Moving a microscope slide sideways: a bar runs in a groove across the stage and carries the slide's holder on top.

Datum: the stage's middle, x to the right; y = 0 at the groove's mid-line, rearward positive; z = 0 at its floor. Positions are for travel 0.

- Groove: cast aluminium, x ±62.5, flanks at 76° narrowing upward, 16.4 mm wide at the floor with its play-adjusting strip in place. The stage's surface is at z = 4.7.
- Travel: -19 to +51 mm, ended by a fixed 3 mm pin at x = 50, y = 4.8 that stands up to z = 1.7.
- Rack underneath: x -30 to 77, y -6 to 1; M2 screws at x = -25 and 28, y = -2.
- Holder: flat sheet, M3 thumbscrews at x = -42 and 17, y = 1. It must not rub on the stage.
- Push: 5 N in use, 25 N against the pin.
- Wiped with ethanol; 20,000 a year.

The bar fills the groove: 16.4 mm wide below, with 76° flanks. It is 5 mm thick, so its top stands 0.3 mm above the stage and the holder runs clear.

It reaches from x = -58 to 78, which supports the rack to its end and both holder screws. At full travel to the right, 69 mm of it is still in the groove.

A blind slot in the underside, 4 mm wide and 2.2 mm deep, takes the pin with 0.5 mm above it. Its length of 73 mm less the pin's 3 gives the 70 mm of travel, so no separate stops are needed. It lies behind the rack.

Aluminium on aluminium would gall. The bar is therefore milled from 6061 flat bar and black anodised, which also stands up to wiping. The M2 and M3 holes go right through, so the taps have free run-out.

The part in OpenSCAD (millimetres):

```openscad
// Cross slide. Here the groove's mid-line is at y = 39 and its floor at z = 144.3; x is as in the brief.

$fn = 96;
eps = 0.01;

BAR_TOP = 149.3;
BAR_ENDS = [-58, 78];
X_TRAVEL = [-19, 51];

// dovetail
X_WAY_MIDDLE = 39;
X_WAY_HALF = 8.2;  // half width at the level "wide"
X_WAY_WIDE = 144.3;
X_WAY_NARROW = BAR_TOP;
X_WAY_FLANK = 76;

X_PIN = [50, 43.8];
PIN_SLOT_D = 4;
PIN_SLOT_DEPTH = 2.2;
HOLDER_SCREWS = [[17, 40], [-42, 40]];
HOLDER_SCREW_D = 3;
X_RACK_BOLTS = [[-25, 37], [28, 37]];
X_RACK_BOLT_D = 2;

function half_width(level) = X_WAY_HALF - abs(level - X_WAY_WIDE) / tan(X_WAY_FLANK);

module dovetail() {
    wide = half_width(X_WAY_WIDE);
    narrow = half_width(X_WAY_NARROW);
    polygon([
        [X_WAY_MIDDLE - wide, X_WAY_WIDE],
        [X_WAY_MIDDLE + wide, X_WAY_WIDE],
        [X_WAY_MIDDLE + narrow, X_WAY_NARROW],
        [X_WAY_MIDDLE - narrow, X_WAY_NARROW]
    ]);
}

module slot(a, b, d, start, end) {
    translate([0, 0, start])
        linear_extrude(end - start)
            hull()
                for (p = [a, b])
                    translate(p) circle(d = d);
}

// Tapped holes through the bar
module drill(holes, d) {
    for (p = holes)
        translate([p[0], p[1], X_WAY_WIDE - eps])
            cylinder(d = d, h = BAR_TOP - X_WAY_WIDE + 2 * eps);
}

difference() {
    translate([BAR_ENDS[0], 0, 0])
        rotate([90, 0, 90])
            linear_extrude(BAR_ENDS[1] - BAR_ENDS[0])
                dovetail();

    slot([X_PIN[0] - X_TRAVEL[0] - 0.5, X_PIN[1]],
         [X_PIN[0] - X_TRAVEL[1] + 0.5, X_PIN[1]],
         PIN_SLOT_D, X_WAY_WIDE - eps, X_WAY_WIDE + PIN_SLOT_DEPTH);

    drill(X_RACK_BOLTS, X_RACK_BOLT_D);
    drill(HOLDER_SCREWS, HOLDER_SCREW_D);
}
```
